- Job: transmit drive and braking from a wheel to a fibre-covered 8 mm rope, on a camera trolley that runs at 10 m/s, also in rain.
- The wheel's rim is 81.9 mm in diameter. It has 19 mm of free width beside a 1 mm shoulder of 86 mm diameter.
- The wheel's axis lies 50 mm above the rope's centre.
- A grooved sheave presses the rope up against this part with 566 N. Its flanges begin 2 mm below the rope's centre and must not be touched.
- Pull along the rope: 340 N at the peak, in both directions.
- The rope's cover must not be cut or pinched.
- It wears and is replaced in service; 40 a year for new machines.

Grip on a wet rope calls for an elastic tread, and a rope cover calls for a smooth one. I choose polyurethane (TPU), turned as a plain ring, since a mould isn't worth its price for 40 a year.

The ring is 82 mm inside, 98 mm outside and 18 mm wide. Its outside ends 1 mm above the rope's centre, which leaves 3 mm to the sheave below while the tread is new and unloaded. At 100 mm it would leave only 2 mm and gain no grip, since the groove has to flare there to let the rope in. Whatever the rope sinks in, under load and by wear, comes off this gap, so the tyre must be replaced when 0.5 mm of it is left under load. The groove has a radius of 4.1 mm for the rope's 4 mm and is 3 mm deep, so it beds the rope over 150° instead of on a line. Under it remain 5 mm of material.

In rain a press of 566 N is too little for the peak. A groove that beds the rope over 150° raises friction by 4 sin 75° / (2.62 + sin 150°) = 1.24, so 340 N from 566 N need a coefficient of 340 / (566 x 1.24) = 0.48. Wet polyurethane on a rope cover gives about 0.3, which holds 566 x 1.24 x 0.3 = 211 N, or 129 N too little. So I ask the designer of the sheave's lever for a press of 1,000 N, which holds 1,000 x 1.24 x 0.3 = 372 N. The lever doubles the force of its spring, which must then push 500 N in place of 283 N. At its 27 N/mm that takes 8 mm more free length, and its screw must back off 19 mm in place of 12 mm to slacken it.

That leaves only 32 N to spare on a coefficient that is an estimate, and it sinks the rope deeper into the tread, which takes more of the gap to the sheave. So a first tyre must be tried at 1,000 N on a wet rope: it must pull 340 N without slipping, leave the rope's cover unharmed, and keep clearly more than 0.5 mm of the gap while new. Until it has passed, the pull must be limited to 200 N on a wet rope.

The ring is bonded to the rim. At 340 N on a 46 mm radius, the bond sees 381 N on pi x 82 x 18 = 4,640 mm², or 0.08 MPa. One side stands against the rim's shoulder, which sets the groove in line with the rope.

The model, in build123d, draws the tyre alone:

```python
"""Tyre. Its round groove beds the rope over 150 degrees."""

import math
from build123d import *

ROPE_D = 8
GROOVE_R, GROOVE_FLARE = 4.3, 15
WHEEL_R = 50
RIM_D = 82
TYRE_W, TYRE_GROOVE = 18, 4.1
TYRE_D = 98  # stays 3 clear of the sheave that presses the rope up, until the rope sinks in


def profile(*corners):
    """Half section of a round piece, from corners (diameter, z) or (diameter, z, chamfer)."""
    spots, points = [Vector(c[0] / 2, 0, c[1]) for c in corners], []
    for k, corner in enumerate(corners):
        beside = spots[k - 1], spots[(k + 1) % len(spots)]
        points += [spots[k] + (p - spots[k]).normalized() * corner[2] for p in beside] if len(corner) > 2 else [spots[k]]
    return Face(Wire.make_polygon(points))


def lobes(a, ra, b, rb):
    """Outline round two circles and their common tangents."""
    way = math.atan2(b[1] - a[1], b[0] - a[0])
    spread = math.acos((ra - rb) / math.dist(a, b))
    touch = lambda c, r, side: (c[0] + r * math.cos(way + side * spread), c[1] + r * math.sin(way + side * spread))
    with BuildSketch() as outline:
        with BuildLine():
            Line(touch(a, ra, -1), touch(b, rb, -1))
            ThreePointArc(touch(b, rb, -1), touch(b, rb, 0), touch(b, rb, 1))
            Line(touch(b, rb, 1), touch(a, ra, 1))
            ThreePointArc(touch(a, ra, 1), touch(a, -ra, 0), touch(a, ra, -1))
        make_face()
    return outline.sketch


def rope_groove(pitch_r, r=GROOVE_R):
    """Section of the groove for the 8 mm rope, whose centre runs at pitch_r."""
    centre, mouth = pitch_r - ROPE_D / 2 + r, 12
    with BuildSketch(Plane.XZ) as groove:
        add(lobes((centre, 0), r, (centre + mouth, 0), r + mouth * math.sin(math.radians(GROOVE_FLARE))))
    return groove.sketch


half, d = TYRE_W / 2, TYRE_D
with BuildPart() as part:
    revolve(profile((RIM_D, -half), (d, -half), (d, half), (RIM_D, half)), Axis.Z)
    revolve(rope_groove(WHEEL_R, TYRE_GROOVE), Axis.Z, mode=Mode.SUBTRACT)

result = part.part
```
